- An arm that tows the moving end of a cable chain.
- Datum: the axis of an upright post, 25 square or 16 round, with one M8 thread in its flat top.
- The chain runs at right angles to the arm, its centreline 70 from the datum. It is 45 wide.
- Its end link lies on the arm and has two countersunk M4 holes, 20 apart across the chain, in a floor 3 thick. The screws are M4 × 10.
- Pull along the chain: up to 100 N, either way, with every move.
- The post's screw must be reached from above.
- Six a year.

The pull tries to swing the arm round its only screw: 100 N × 70 mm = 7 N m. An M8 clamps with about 16 kN, and at a friction of 0.15 and a mean radius of 6 mm on the smaller post that holds about 14 N m. One screw is therefore enough, with thread lock because the load reverses.

The arm is a piece of 40 × 10 flat bar in S235, sawn to 110, drilled and zinc plated. It starts 15 behind the post's axis, which covers the 25 mm post, and ends at 95, just past the chain's edge at 92.5. The M4 × 10 screws leave 7 mm below the link's floor, and the 10 mm bar gives them full thread without nuts. The two M4 threads sit in line along the arm, at 60 and 80.

CAD program (CadQuery, mm):

```python
"""Chain driver. The post's screw at the origin, the chain toward +x."""

import cadquery as cq

CLEAR = {4: 4.5, 5: 5.5, 6: 6.6, 8: 9, 10: 11, 12: 13.5, 16: 17.5}  # ISO 273 medium
CHAIN_BOLTS = (-10, 10)
DRIVER_SIZE, DRIVER_REACH = (110, 40, 10), 70
POST_W = 25


def drill(body, points, diameter):
    """Holes down through the driver. A hole of a thread's size is tapped."""
    top = cq.Workplane("XY", origin=(0, 0, DRIVER_SIZE[2]))
    return body.cut(top.pushPoints(points).circle(diameter / 2).extrude(-DRIVER_SIZE[2]))


arm = cq.Workplane("XY", origin=(-POST_W / 2 - 2.5, 0, 0)).box(
    *DRIVER_SIZE, centered=(False, True, False)
)
arm = drill(arm, [(0, 0)], CLEAR[8])
arm = drill(arm, [(DRIVER_REACH + x, 0) for x in CHAIN_BOLTS], 4)

result = arm
```
